A cloth lampshade of about 0.1 kg hangs from this piece, which joins it to an E27 bulb holder. The holder has an M40x2.5 outside thread, over which the piece slips. A threaded ring 57 mm across then clamps it from below against a cover's flange, 50 mm across, whose flat seat starts at 46.8 mm. Three steel wires, 2.5 mm thick and 120 degrees apart, run out to the shade. Each needs a flat seat on the upper face, from 26 to 31 mm from the axis, where it is joined for good. The lamp makes 10,000 a year, is used in dry rooms and takes a bulb of up to 60 W.

Everything that touches this piece is flat, so a plain washer shape will do: 1 mm DC01, blanked and pierced together in a compound die. Steel lets the three wires be resistance welded to it, and the whole frame is powder coated afterwards.

The 41 mm hole slips over the M40 thread with 0.5 mm all round. It also leaves the full width of the flange's flat seat covered.

The outside diameter is 63 mm. Beyond the 50 mm flange that leaves a land 6.5 mm wide, which takes the wires' feet out to 31 mm with 0.5 mm over. The load is only the shade's weight, about 1 N.

The part in CadQuery (millimetres):

```python
"""Centre ring."""

import cadquery as cq

RING_D, RING_HOLE, RING_T = 63, 41, 1  # fits the holder's M40x2.5 skirt
bore = RING_HOLE
outside = RING_D
thickness = RING_T

ring = cq.Workplane("XY").circle(outside / 2).circle(bore / 2).extrude(thickness)

result = ring
```
